Please design the lid for a sterile, single-use sample vessel. It keeps dust out and splashes in, and holds no pressure. Fingers in gloves lift it straight off with 1 to 4 N, new or after storage, and it must stay on when its top is pushed sideways with 3 N.

Take the rim's plane and centre as datum. The vessel is hard plastic, 12.5 mm square outside; its front and back fall away 0.5° from their middle, to 12.39 mm at the corners. The mouth is 10.25 mm square, with a 45° lead-in that opens it to 11.3 mm at the rim. The corners are rounded by 0.3 mm outside and in the mouth, and by 0.8 mm at the top of the lead-in.

Neighbouring vessels stand 18 mm apart. The lid may rise 17 mm above the rim and come 7 mm down the outside, where the user holds the vessel. It is gamma sterilised at 25 kGy and used from 0 to 40 °C. Quantity: 1,000,000 a year.

A light, repeatable pull calls for a soft spring, so I mould the lid in LDPE and let its skirt flex. The skirt is 16 mm square and goes 3.8 mm down the vessel. Each side has a thin panel with one beaded rib, tight by 0.15 mm. I estimate 2 N a bead; at a friction of 0.3 the pull is 4 × 2 × 0.3 = 2.4 N, falling to about half in storage. That needs testing.

Beads alone would let a sideways push tip the lid off. Between the panels, four thick corners with 0.05 to 0.13 mm of play a side wedge on the vessel instead.

A hollow spigot, 10.1 mm square, reaches 3.4 mm into the mouth and returns splashes. Its 45° shoulder lands in the lead-in as the stop.

The half-round fin on top, 7.8 mm high and tapered, gives gloves a grip; the lid rises 10.6 mm above the rim. Outside draft is 2°, and the 0.23 mm beads strip off the core.

The part in build123d (millimetres):

```python
"""Cap. The origin is the middle of the skirt's open end, 3.8 mm below the vessel's rim; z points up."""

from math import radians, tan
from build123d import *

BODY_W = 12.5
CORNER_R = 0.3
SEAT_W, SEAT_R, SEAT_H = 11.3, 0.8, 0.6  # the spigot's shoulder, which seats in the lead-in of the vessel's mouth
RAMP_ANGLE = 45
CORE_DRAFT = 0.5
CAP_W, CAP_H, CAP_DRAFT = 16, 6.6, 2
FIN_T, FIN_DRAFT, FIN_EDGE_R = 1.7, 2, 0.15
SKIRT_T, CEILING_T, CEILING_R, POCKET_R = 1, 1.2, 0.2, 0.5
SEAT_DEPTH = 3.8  # how far the skirt goes down over the body when pressed home
SPIGOT_L, SPIGOT_T = 3.4, 0.9  # reaches into the mouth with 0.15 of play, and sheds splashes back into it
GUIDE_PLAY, GUIDE_LEAD = 0.08, 0.5  # the skirt's thick corners keep it square, and wedge against 3 N sideways on the fin
PANEL_W, RIB_W = 8, 1.5  # between them each side is a thin, springy panel with a rib
BEAD_GRIP, BEAD_RAMP = 0.15, 0.7  # a bead on each rib bows its panel out, and presses on the body with 2 N
BEAD_Z = GUIDE_LEAD + BEAD_RAMP
POCKET_DEPTH = CAP_H - CEILING_T


def lean(height, angle):
    """How far a face at that angle to the upright runs sideways over a height."""
    return height * tan(radians(angle))


def make_fin():
    """Tapered half disc that runs from the front of the cap's top to its back."""
    radius = CAP_W / 2 - lean(CAP_H, CAP_DRAFT)  # its outline from the side
    with BuildPart() as fin:
        with BuildSketch(Plane.XZ):
            Trapezoid(FIN_T, CAP_W / 2, 90 - FIN_DRAFT, align=(Align.CENTER, Align.MIN))
        extrude(amount=CAP_W / 2, both=True)
        with BuildSketch(Plane.YZ):
            Circle(radius)
        extrude(amount=FIN_T, both=True, mode=Mode.INTERSECT)
        fillet(fin.edges().filter_by(GeomType.ELLIPSE), FIN_EDGE_R)
    return fin.part


def make_spigot():
    """Square tube under the ceiling. Its shoulder lands in the mouth's lead-in, and stops the cap."""
    hollow = SEAT_W - 2 * (SEAT_H + SPIGOT_T)
    with BuildPart() as spigot:
        with BuildSketch(Plane.XY.offset(SEAT_DEPTH)) as seat:
            RectangleRounded(SEAT_W, SEAT_W, SEAT_R)
        extrude(amount=POCKET_DEPTH - SEAT_DEPTH, taper=-CORE_DRAFT)
        extrude(seat.sketch, amount=-SEAT_H, taper=RAMP_ANGLE)
        extrude(spigot.faces().sort_by(Axis.Z)[0], amount=SPIGOT_L - SEAT_H, taper=CORE_DRAFT)
        with BuildSketch(Plane.XY.offset(POCKET_DEPTH)):
            RectangleRounded(hollow, hollow, POCKET_R)
        extrude(amount=-POCKET_DEPTH, taper=-CORE_DRAFT, mode=Mode.SUBTRACT)
    return spigot.part


def make_pocket():
    """The room inside the cap, round its spigot, guides and ribs."""
    panel, guide = CAP_W / 2 - SKIRT_T, BODY_W / 2 + GUIDE_PLAY
    spigot = make_spigot()
    with BuildPart() as rib:
        with BuildSketch(Plane.XZ):
            Polygon((panel, 0), (guide, GUIDE_LEAD), (BODY_W / 2 - BEAD_GRIP, BEAD_Z), (guide, BEAD_Z + BEAD_RAMP),
                    (guide - lean(POCKET_DEPTH - BEAD_Z - BEAD_RAMP, CORE_DRAFT), POCKET_DEPTH), (panel, POCKET_DEPTH), align=None)
        extrude(amount=RIB_W, both=True)
        with BuildSketch(Plane.YZ):  # its sides, with draft
            Trapezoid(RIB_W, POCKET_DEPTH, 90 + CORE_DRAFT, align=(Align.CENTER, Align.MIN))
        extrude(amount=panel, mode=Mode.INTERSECT)
    with BuildPart() as pocket:
        with BuildSketch():
            RectangleRounded(2 * guide, 2 * guide, CORNER_R)
        extrude(amount=POCKET_DEPTH, taper=CORE_DRAFT)
        for turn in (0, 90):
            with BuildSketch():
                RectangleRounded(2 * panel, PANEL_W, CORNER_R, rotation=turn)
            extrude(amount=POCKET_DEPTH, taper=CORE_DRAFT)
        with BuildSketch():  # lead-in
            RectangleRounded(2 * (guide + GUIDE_LEAD), 2 * (guide + GUIDE_LEAD), CORNER_R + 2 * GUIDE_LEAD)
        extrude(amount=2 * GUIDE_LEAD, taper=RAMP_ANGLE)
        add(spigot, mode=Mode.SUBTRACT)
        fillet(pocket.edges().group_by(Axis.Z)[-1], CEILING_R)
        with PolarLocations(0, 4):
            add(rib.part, mode=Mode.SUBTRACT)
    return pocket.part


fin, pocket = make_fin(), make_pocket()
with BuildPart() as cap:
    with BuildSketch():
        Rectangle(CAP_W, CAP_W)
    extrude(amount=CAP_H, taper=CAP_DRAFT)
    add(pocket, mode=Mode.SUBTRACT)
    with Locations((0, 0, CAP_H)):
        add(fin)

result = cap.part
```
